- Carries both antennas at the tail of a small quadcopter.
- Datum: the frame's top face, at the middle of the motors; x to the tail, z up, mm.
- Two posts, 4.5 mm thick, at (56.3, ±6.4). A plate closes on them at z = 15, with a 9.2 mm round notch at (53.3, 0), open to the rear.
- Video antenna: soft-jacketed stem 2.2 mm thick, 13 mm long, under a 15 mm cap. It leans back 45° above the plate and pulls out for service. Its cable, 1.1 mm thick, comes from below the plate.
- Control antenna: two 2.2 mm wires, 160 mm from tip to tip, lying across the tail. They meet in a tee, 3.6 mm thick and 5 mm wide, with a stub 3 mm thick and 6 mm long.
- The stub's cable, with a plug under 3.2 mm across, runs forward to a receiver on the frame.
- Must not need glue. 300 a year.

Both antennas are held by spring, so the material must flex without cracking. Sintered PA12 does, and the shape needs no mould.

Two sleeves with 5 mm bores slide down the posts, joined by a web 8 mm wide. From it a mast leans back 45°, tapering from 7.2 to 5.6 mm, and rises through the notch with 0.3 mm clearance. Its bore is 2.0 mm, so it squeezes the 2.2 mm stem. A 1.3 mm slit along the mast lets it spring, and the cable is laid in through the slit.

The control antenna snaps into two jaws, one on either side of its tee. Their throat is 1.9 mm for a 2.2 mm wire, and a 0.6 mm slit frees the upper jaw to open. The mouth faces back and down. A 3.2 mm bore takes the stub, which keeps the antenna from turning. A pocket in the web then leads the cable down to the receiver. The bore is 8.5 mm deep, so that it runs on above the pocket's roof. If it were 2 mm shorter, the roof would cover the top of its inner end and leave an opening only 2.9 mm high, where a plug of nearly 3.2 mm sticks. The opening is 3.9 mm, and the plug passes.

The part in OpenSCAD (millimetres):

```openscad
// Tail holder. z = 0 is the frame's top face, but MAST_TIP and DIPOLE_AT count their heights from the table, DECK lower.

$fn = 96;
eps = 0.01;

FRAME_Z = 2;
FRAME_T = 4.6;
BAY = 15;
DECK = FRAME_Z + FRAME_T;
LEAD_IN = 0.3;
REAR_POST = [56.3, 6.4];
NOTCH_X = 53.3;
NOTCH_D = 9.2;
POST_D = 4.5;
POST_PLAY = 0.5;
POST_SLEEVE = 7;
TAIL_WEB = [50, 58.5];
TAIL_WEB_W = 8;
TAIL_POCKET = [6.8, 5.4, 10.8];
MAST_TIP = [59.4, 29.6];
MAST_LEAN = 45;
MAST_D = 5.6;
MAST_ROOT = 7.2;
MAST_LENGTH = 13;
MAST_SLIT = 1.3;
MAST_GRIP = 0.2;
STEM_D = 2.2;
CLIP = [[57, 0], [66, 0], [66.4, 1.6], [67.2, 4], [67.2, 6.4], [62, 9.8], [57, 11]];
CLIP_W = 18.6;
CLIP_GAP = 6.2;
CLIP_MOUTH = 1.9;
CLIP_THROAT = 1.3;
CLIP_FLARE = 15;
CLIP_FACING = -35;
CLIP_SLIT = [[63.2, 5.4], [63.2, 7.3], [58.5, 9]];  // frees the upper jaw, so that it springs
CLIP_SLIT_W = 0.6;
DIPOLE_AT = [63.2, 0, 12];
DIPOLE_D = 2.2;
DIPOLE_TEE = [3.6, 5];
STUB_L = 6;
STUB_BORE = 3.2;
STUB_BOSS = 5;

seat = [DIPOLE_AT[0], DIPOLE_AT[2] - DECK];
tee_d = DIPOLE_TEE[0];

module both(point) {
    for (side = [-1, 1])
        translate([point[0], side * point[1], 0]) children();
}

// A straight member with round ends.
module bar(a, b, width) {
    hull() {
        translate(a) circle(d = width);
        translate(b) circle(d = width);
    }
}

// A bore up from z = 0, whose mouth narrows from radius mouth to r over the height lead.
module flared_bore(r, length, mouth, lead) {
    rotate_extrude()
        polygon([[0, -eps], [mouth, -eps], [mouth, 0], [r, lead], [r, length], [0, length]]);
}

// What a printed sleeve leaves free to slide down a post.
module sleeve_bore() {
    bore = (POST_D + POST_PLAY) / 2;
    flared_bore(bore, BAY + eps, bore + LEAD_IN, 2 * LEAD_IN);
}

// At the tip of the antenna socket, z along the antenna.
module at_mast() {
    translate([MAST_TIP[0], 0, MAST_TIP[1] - DECK])
        rotate([0, MAST_LEAN, 0]) rotate([0, 0, 90]) children();
}

// At the end of the dipole's tee, z along its stub.
module at_stub() {
    translate([seat[0], 0, seat[1]])
        rotate([0, -90 - CLIP_FACING, 0])
            translate([0, 0, tee_d / 2 + 0.2]) children();
}

module mast() {
    difference() {
        at_mast() translate([0, 0, -MAST_LENGTH])
            cylinder(h = MAST_LENGTH, d1 = MAST_ROOT, d2 = MAST_D);
        // it rises through the top plate's notch
        translate([NOTCH_X, 0, 0]) linear_extrude(2 * BAY) difference() {
            translate([-NOTCH_D - 2, -NOTCH_D / 2]) square([NOTCH_D + 2, NOTCH_D]);
            circle(NOTCH_D / 2 - 0.3);
        }
    }
}

module web() {
    linear_extrude(BAY) {
        both(REAR_POST) circle(d = POST_SLEEVE);
        translate([(TAIL_WEB[0] + TAIL_WEB[1]) / 2, 0])
            offset(r = 1)
                square([TAIL_WEB[1] - TAIL_WEB[0] - 2, TAIL_WEB_W - 2], center = true);
    }
}

// two jaws clip the dipole on either side of its tee, through a flared throat
module clip() {
    flare = [CLIP_THROAT + BAY, CLIP_MOUTH / 2 + BAY * tan(CLIP_FLARE)];
    difference() {
        rotate([90, 0, 0]) linear_extrude(CLIP_W, center = true) difference() {
            polygon(CLIP);
            for (i = [0 : len(CLIP_SLIT) - 2])
                bar(CLIP_SLIT[i], CLIP_SLIT[i + 1], CLIP_SLIT_W);
            translate(seat) {
                circle(d = DIPOLE_D);
                rotate(CLIP_FACING) polygon([
                    [0, -CLIP_MOUTH / 2], [CLIP_THROAT, -CLIP_MOUTH / 2], [flare[0], -flare[1]],
                    flare, [CLIP_THROAT, CLIP_MOUTH / 2], [0, CLIP_MOUTH / 2]
                ]);
            }
        }
        translate([TAIL_WEB[1], -CLIP_GAP / 2, -eps]) cube([BAY, CLIP_GAP, BAY + eps]);
    }
}

difference() {
    union() {
        mast();
        web();
        clip();
        at_stub() cylinder(h = STUB_L, d = STUB_BOSS);
    }

    // runs on above the pocket's roof, so that the plug can turn down
    at_stub() flared_bore(STUB_BORE / 2, STUB_L + 2.5, STUB_BORE / 2 + LEAD_IN, LEAD_IN);

    // the dipole's coax drops through this pocket to the receiver
    translate([TAIL_WEB[0] - eps, -TAIL_POCKET[1] / 2, -eps])
        cube([TAIL_POCKET[0] + eps, TAIL_POCKET[1], TAIL_POCKET[2] + eps]);

    both(REAR_POST) sleeve_bore();

    // the coax is laid in through the slit; the bore squeezes the stem's soft jacket
    at_mast() {
        mirror([0, 0, 1])
            flared_bore((STEM_D - MAST_GRIP) / 2, MAST_LENGTH + 2, STEM_D / 2 + LEAD_IN, 2 * LEAD_IN);
        translate([-MAST_SLIT / 2, 0, -MAST_LENGTH - 2])
            cube([MAST_SLIT, MAST_ROOT, MAST_LENGTH + 2 + eps]);
    }
}
```
